A drone's slide-in socket carries a cargo release by this block: 102 N in service, 294 N at proof. Heights count from the box roof, x along the slide from the box's middle. The socket's grooves take rails 43 mm across, 3.5 mm thick and 33 mm long, undersides at 10.5, leading ends at x = 11. M3 screws rise through the roof at x = −17.5 and 5.5, y = ±14.5, and four wires pass its 17 mm hole at x = −2. Two latch pawls, 5 mm wide, slide across at x = −24.8 from height 6.8. An 18 mm wide button enters behind them, travels 5 mm and has a 3 mm tongue over them to x = −18. A connector board, 21.5 × 21 mm, sits at 7.6, facing forward. A lid closes the top at 18.5 and a plate the front at x = 11. Outdoor use; 300 yearly.

Rails, latch ways and connector seat all have to agree, so they are cut in one block of 6061-T6, then tumbled and anodised. The rails stand out 3 mm. At proof each bends with 147 N × 3 mm / 67 mm³, under 7 MPa, so wear and knocks matter more than strength. Their leading ends taper to find the grooves.

The latch ways are open at the top, so pawls and button simply drop in before the lid closes. The pawl channel is 5.2 mm wide and the button's way 18.2 mm. A foot and a narrow skid reach out behind to carry the button.

The connector pocket opens forward and has a deeper relief for solder tails. Below it a 16.8 mm spigot with a 14 mm bore leads the wires through the roof.

Threads for the roof screws are 7 mm deep from below. The rear lid screws share their columns from above, and about 3.4 mm of metal stays between the drill points. Each rail also has a small dimple.

The model, in CadQuery:

```python
"""Mount body."""

from math import radians, tan
import cadquery as cq

THREAD = {1.6: (0.35, 1.25), 2: (0.4, 1.6), 2.5: (0.45, 2.05), 3: (0.5, 2.5)}
DRILL_POINT = 140
LEAD_IN = 0.3
MOUNT_X0, MOUNT_X1, MOUNT_W, MOUNT_H, MOUNT_R = -31, 11, 37, 18.5, 1
FOOT_X, FOOT_W, FOOT_H, FOOT_R = -37.5, 20, 5, 2.2
HEAD_X = -23.5
RAIL_X0, RAIL_OUT, RAIL_Z, RAIL_T, RAIL_TAPER, RAIL_TIP = -21.7, 3, 10.5, 3.5, 3.2, 0.8
RAIL_DIMPLE_X, RAIL_DIMPLE_D, RAIL_DIMPLE_DEPTH = 4.3, 1.2, 1
FACE_SCREW_Y = 14
FACE_Z = 12.2
LID_SCREWS = [(x, y) for x in (-17.5, -1.5) for y in (-14.5, 14.5)]
MOUNT_SCREWS = [(x, y) for x in (-17.5, 5.5) for y in (-14.5, 14.5)]
M3_DEPTHS, M2_DEPTHS = (7, 8.5), (4.6, 5.8)  # tapped, drilled
SPIGOT_X, SPIGOT_D, SPIGOT_BORE, SPIGOT_H, SPIGOT_PLAY = -2, 17, 14, 3.5, 0.2
POCKET_X, POCKET_W, POCKET_Z, POCKET_R = -11.5, 22, 7.6, 2.2
RELIEF_X, RELIEF_L, RELIEF_W, RELIEF_Z = 5.5, 6, 19, FOOT_H  # room for the solder tails
LATCH_Z = 6.7
LATCH_PLAY = 0.1
BUTTON_STROKE = 5
BUTTON_W = 18
CAM_X1 = -18
CAM_T = 3
SKID_X, SKID_W, SKID_R = -34, 8, 0.7  # carries the button outside the body
PAWL_X = -24.8
PAWL_W = 5
INLET_SCREWS = ((-8.3, -7.5), (-8.3, 7.5))


def blind_thread(d, tapped, drilled):
    """The room of a blind tapped hole, from z = 0 downward."""
    core = THREAD[d][1] / 2
    return (
        cq.Workplane("XZ")
        .polyline([(0, 0), (0, -drilled - core / tan(radians(DRILL_POINT / 2))), (core, -drilled), (core, -tapped), (d / 2, -tapped), (d / 2, 0)])
        .close()
        .revolve(360, (0, 0, 0), (0, 1, 0))
    )


def span(x0, x1, y0, y1, z, height, radius=0.0):
    """A block between two pairs of limits, from z upward."""
    block = cq.Workplane("XY", origin=((x0 + x1) / 2, (y0 + y1) / 2, z)).rect(x1 - x0, y1 - y0).extrude(height)
    return block.edges("|Z").fillet(radius) if radius else block


CAM_Z = MOUNT_H - CAM_T - 2 * LATCH_PLAY

half, way = MOUNT_W / 2, BUTTON_W / 2 + LATCH_PLAY
back, front = PAWL_X - PAWL_W / 2 - LATCH_PLAY, PAWL_X + PAWL_W / 2 + LATCH_PLAY
m3, m2 = blind_thread(3, *M3_DEPTHS), blind_thread(2, *M2_DEPTHS)

base = (
    span(HEAD_X, MOUNT_X1, -half, half, 0, FOOT_H)
    .union(span(FOOT_X, HEAD_X, -FOOT_W / 2, FOOT_W / 2, 0, FOOT_H))
    .edges("|Z except >X")
    .fillet(FOOT_R)
)
head = span(MOUNT_X0, MOUNT_X1, -half, half, FOOT_H, MOUNT_H - FOOT_H).edges("|Z and <X").fillet(MOUNT_R)
skid = (
    span(SKID_X, MOUNT_X0, -SKID_W / 2, SKID_W / 2, FOOT_H, LATCH_Z - FOOT_H)
    .union(span(MOUNT_X0, back, -way, way, FOOT_H, LATCH_Z - FOOT_H))
    .edges(cq.selectors.BoxSelector((MOUNT_X0 - 1, -SKID_W / 2 - 1, 0), (MOUNT_X0 + 1, SKID_W / 2 + 1, MOUNT_H)))
    .fillet(POCKET_R)
    .edges("|Z and <X")
    .fillet(SKID_R)
)
edge = [(RAIL_X0, half + RAIL_OUT), (MOUNT_X1 - RAIL_TAPER, half + RAIL_OUT), (MOUNT_X1, half + RAIL_TIP)]
rails = (
    cq.Workplane("XY", origin=(0, 0, RAIL_Z))
    .polyline([(x, -y) for x, y in edge] + edge[::-1])
    .close()
    .extrude(RAIL_T)
    .edges("|Z except >X")
    .fillet(MOUNT_R)
)
for side in (-1, 1):
    dimple = cq.Workplane("XZ", origin=(RAIL_DIMPLE_X, side * (half + RAIL_OUT), RAIL_Z + RAIL_T / 2))
    rails = rails.cut(dimple.circle(RAIL_DIMPLE_D / 2).extrude(RAIL_DIMPLE_DEPTH, both=True))
spigot = cq.Workplane("XY", origin=(SPIGOT_X, 0, 0)).circle((SPIGOT_D - SPIGOT_PLAY) / 2).extrude(-SPIGOT_H)
body = base.union(head).union(skid).union(rails).union(spigot)

# Ways of the pawls, the button and its cam tongue
mouths = (  # the mouths are rounded above the rails
    span(back - MOUNT_R, front + MOUNT_R, -MOUNT_W, MOUNT_W, RAIL_Z + RAIL_T, MOUNT_H)
    .cut(span(MOUNT_X0, back, -half, half, RAIL_Z + RAIL_T, MOUNT_H, MOUNT_R))
    .cut(span(front, MOUNT_X1, -half, half, RAIL_Z + RAIL_T, MOUNT_H, MOUNT_R))
)
body = (
    body.cut(span(back, front, -MOUNT_W, MOUNT_W, LATCH_Z, MOUNT_H))
    .cut(mouths)
    .cut(span(FOOT_X, PAWL_X, -way, way, LATCH_Z, MOUNT_H))
    .cut(span(FOOT_X, CAM_X1 + BUTTON_STROKE, -way, way, CAM_Z, MOUNT_H, POCKET_R))
)

# Connector pocket and cable way
body = (
    body.cut(span(POCKET_X, 2 * MOUNT_X1, -POCKET_W / 2, POCKET_W / 2, POCKET_Z, MOUNT_H, POCKET_R))
    .cut(span(RELIEF_X - RELIEF_L / 2, RELIEF_X + RELIEF_L / 2, -RELIEF_W / 2, RELIEF_W / 2, RELIEF_Z, MOUNT_H, POCKET_R))
    .faces("<Z")
    .workplane(origin=(SPIGOT_X, 0, 0))
    .hole(SPIGOT_BORE)
    .faces("<Z")
    .edges()
    .chamfer(LEAD_IN)
)

for x, y in MOUNT_SCREWS:
    body = body.cut(m3.rotate((0, 0, 0), (1, 0, 0), 180).translate((x, y, 0)))
for y in (-FACE_SCREW_Y, FACE_SCREW_Y):
    body = body.cut(m3.rotate((0, 0, 0), (0, 1, 0), 90).translate((MOUNT_X1, y, FACE_Z)))
for x, y in LID_SCREWS:
    body = body.cut(m2.translate((x, y, MOUNT_H)))
for x, y in INLET_SCREWS:
    body = body.cut(m2.translate((x, y, POCKET_Z)))

result = body
```
